Hot pellets drop into a hood through a 250 mm square inlet and must land on a spreader hung below it. This part holds the spreader. Datum: the roof's underside, at the inlet's centre.

The spreader comes in two halves that face each other across a gap. Each stands 140 mm high on a flat foot that reaches 154 mm out from its inner edge, with M8 threads 30 and 90 mm from that edge. The gap is normally 30 mm, and the fitter should be able to set it from nothing to 60. Keep at least 100 mm free between spreader and roof, and stay within 300 mm of the roof. Obstruct the falling feed as little as you can. Allow 100 N in all. One per machine, 60 a year.

A strip folded into a U and welded to the roof by its two ends is the least that can stand in the stream. It is 50 mm wide and 4.76 mm thick, in mild steel. Its floor hangs 247 mm below the roof, which leaves 107 mm above a 140 mm spreader.

The legs are 460 mm apart, well outside the 250 mm inlet. With the gap fully open the feet reach 184 mm out, so they still clear the legs by 46 mm.

Four slots in the floor, 9 mm wide, let each half shift 15 mm either way. That takes the gap from nothing to 60 mm, with M8 bolts put in from below. At the end of an inner slot 100 N bends the strip with about 10 Nm, or 66 MPa. The piece is laser cut with its slots, folded twice and painted after welding.

CAD program (FreeCAD, mm):

```python
"""Spreader cradle. The origin is the middle of the floor's upper face, 247 mm below the roof's underside; y is up."""

import FreeCAD as App
import Part
from FreeCAD import Vector

STRIP = 4.76
BEND_R = 6.4
CLEAR = {4: 4.5, 5: 5.5, 6: 6.6, 8: 9, 10: 11, 12: 13.5, 16: 16.5}  # holes for metric bolts
ROOF_Z = 2582
CRADLE = (460, 50)
CRADLE_Z = 2335
SPREADER_GAP = 30
SPREADER_BOLTS = (30, 90)
SPREADER_SHIFT = 30

SPREADER_X = [s * (SPREADER_GAP / 2 + x) for s in (-1, 1) for x in SPREADER_BOLTS]

half, height = CRADLE[0] / 2, ROOF_Z - CRADLE_Z
outer = half + STRIP


def rounded_block(half_width, bottom, radius):
    """Block from bottom up to height, with its two lower long edges rounded."""
    block = Part.makeBox(
        2 * half_width, height - bottom, CRADLE[1], Vector(-half_width, bottom, -CRADLE[1] / 2)
    )
    edges = [
        e for e in block.Edges
        if abs(e.CenterOfMass.z) < 0.001 and e.CenterOfMass.y < bottom + 0.001
    ]
    return block.makeFillet(radius, edges)


def slot(x):
    """Slot along x, through the floor."""
    r = CLEAR[8] / 2
    a, b = x - SPREADER_SHIFT / 2, x + SPREADER_SHIFT / 2
    y = -STRIP
    wire = Part.Wire([
        Part.LineSegment(Vector(a, y, -r), Vector(b, y, -r)).toShape(),
        Part.Arc(Vector(b, y, -r), Vector(b + r, y, 0), Vector(b, y, r)).toShape(),
        Part.LineSegment(Vector(b, y, r), Vector(a, y, r)).toShape(),
        Part.Arc(Vector(a, y, r), Vector(a - r, y, 0), Vector(a, y, -r)).toShape(),
    ])
    return Part.Face(wire).extrude(Vector(0, STRIP, 0))


cradle = rounded_block(outer, -STRIP, BEND_R + STRIP).cut(rounded_block(half, 0, BEND_R))

slots = [slot(x) for x in SPREADER_X]

result = cradle.cut(slots)
Part.show(result)
```
